Middle piece of a crossed slide in a probe positioner: it runs fore and aft on the frame and carries the sideways slide. Origin at its centre, level with the upper rails' undersides; x right, y rearward, z up, in mm.
- Upper steel roller rails, 5.7 x 6 x 30, lie along x with their backs at y ±15. The lower pair lies along y, backs at x ±15, tops at z −8.5.
- Each rail has two screw holes, 7.5 either side of its middle and 2.5 from its back: clearance holes for M2 in the upper rails, M3 threads in the lower.
- One rail of each pair must be pressed inward to remove play.
- Each travel is 10, plus 0.3 at each end. The neighbours have slots 2.8 wide, 13.1 long and 5.5 deep, centred at mid travel on x 9.5 above and y 9.5 below.
- A micrometer pushes forward with 9 N along x 0, z −4.5, on a 20 mm capsule. Its back lies at y 27 and has an M3 stud. It can enter only from the left.
- Another capsule needs the space above z 4 where x is negative and y exceeds 15.
- 15 to 35 °C; 200 a year.

Two rail pairs at right angles suggest one block with a channel in each face and a web of 8.5 mm between their seats. In one piece, both channels can be ground square to each other. C45 expands like the rails and so keeps their preload.

The walls behind the rails are about 2.5 mm thick. On one side of each channel the rail has 0.2 mm of space behind it, and two M2 set screws press it inward. The lower rails hang on M3 screws sunk in the web, under the upper slide. A 2.5 mm dowel pressed into each channel runs in the neighbour's slot and ends the travel.

The capsule sits on a 3 mm ear behind the block. The ear's hole is open to the left, so the stud slides in sideways, and an arm on the right joins it to the block. That arm, 4 x 10 mm and 6 mm off the push line, sees 9 x 6 / 26.7 = 2 N/mm². The left half of the rear wall is lowered by 2 mm for the other capsule.

CAD program (CadQuery, mm):

```python
"""Saddle."""

import cadquery as cq

DOWN = (0, 0, -1)
REAR = (0, 1, 0)
WIDTH = 35
HALF = WIDTH / 2
TRAVEL = 10
RAIL_W = 5.7
RAIL_H = 6
RAIL_HOLES = (-7.5, 7.5)
RAIL_EDGE = 2.5
CHANNEL = 15
RELIEF = 0.5
GRIND, UNDERCUT_W, UNDERCUT_D = 0.1, 0.6, 0.4  # stock on the rail seats and shoulders; the wheel runs out in their corners
PRELOAD_GAP, SCREW_GRIP = 0.2, 4.5
STOP_D = 2.5
STOP_AT = 9.5
HOLE_UNDER = 0.02
BASE_L = 60
NOSE = -BASE_L / 2
BACK = 40
DECK = 45
X_HEAD = (0, BACK, 55.5)
STAGE_Y = -7.5
SADDLE_Z = 60
LUG_L, LUG_W, LUG_Z = 9.5, 4, (-8, 2)
GUIDE_T = 9
EAR_T = 3
STUD_HOLE = 3.2


def block(x, y, z):
    size = [b - a for a, b in (x, y, z)]
    return cq.Workplane("XY", origin=(x[0], y[0], z[0])).box(*size, centered=False)


def rail_holes(row, z, d, depth):
    points = [(x, y) for x in RAIL_HOLES for y in (-row, row)]
    return cq.Workplane("XY", origin=(0, 0, z)).pushPoints(points).circle(d / 2).extrude(-depth)


def channel():
    """Seats of two outer rails on z = 0, along x, with preload screws on one side and the stop pin's hole."""
    seats = block((-HALF, HALF), (-CHANNEL - PRELOAD_GAP, CHANNEL), (0, RAIL_H))
    half = CHANNEL + UNDERCUT_D
    undercut = block((-HALF, HALF), (-half - PRELOAD_GAP, half), (GRIND, GRIND + UNDERCUT_W))
    relief = block((-HALF, HALF), (RAIL_W - CHANNEL, CHANNEL - RAIL_W), (-RELIEF, 0))
    screws = (
        cq.Workplane("XZ", origin=(0, -HALF, 0))
        .pushPoints([(x, RAIL_H / 2) for x in RAIL_HOLES])
        .circle(1)
        .extrude(CHANNEL - HALF)
    )
    stop = cq.Workplane("XY").center(STOP_AT, 0).circle((STOP_D - HOLE_UNDER) / 2).extrude(-GUIDE_T)
    return seats.union(undercut).union(relief).union(screws).union(stop)


WEB = SADDLE_Z - (DECK + RELIEF + RAIL_H)
X_SLIDE = cq.Plane((0, NOSE + HALF + TRAVEL / 2 - STAGE_Y, -WEB), REAR, DOWN).location

axis, ear = X_HEAD[2] - SADDLE_Z, HALF + LUG_L
row = CHANNEL - RAIL_EDGE

stud_hole = cq.Workplane("XZ", origin=(0, ear, axis)).circle(STUD_HOLE / 2).extrude(EAR_T)

x_channel = (
    channel()
    .union(rail_holes(row, 0, 3.4, WEB))
    .union(rail_holes(row, -SCREW_GRIP, 6, WEB))
)

saddle = (
    block((-HALF, HALF), (-HALF, HALF), (-WEB - RAIL_H, RAIL_H))
    .union(block((-LUG_W, 2 * LUG_W), (HALF, ear), LUG_Z))  # an ear for the capsule that the micrometer pushes; its stud slides in from the left
    .cut(block((-LUG_W, LUG_W), (HALF, ear - EAR_T), LUG_Z))
    .cut(stud_hole)
    .cut(block((-LUG_W, 0), (HALF, ear), (axis - STUD_HOLE / 2, axis + STUD_HOLE / 2)))
    .cut(channel())
    .cut(block((-HALF, 0), (CHANNEL, HALF), (RAIL_H - 2, RAIL_H)))  # clears the other capsule
    .cut(rail_holes(row, 0, 2, 5))
    .cut(cq.Workplane(obj=x_channel.val().moved(X_SLIDE)))
)

result = saddle
```
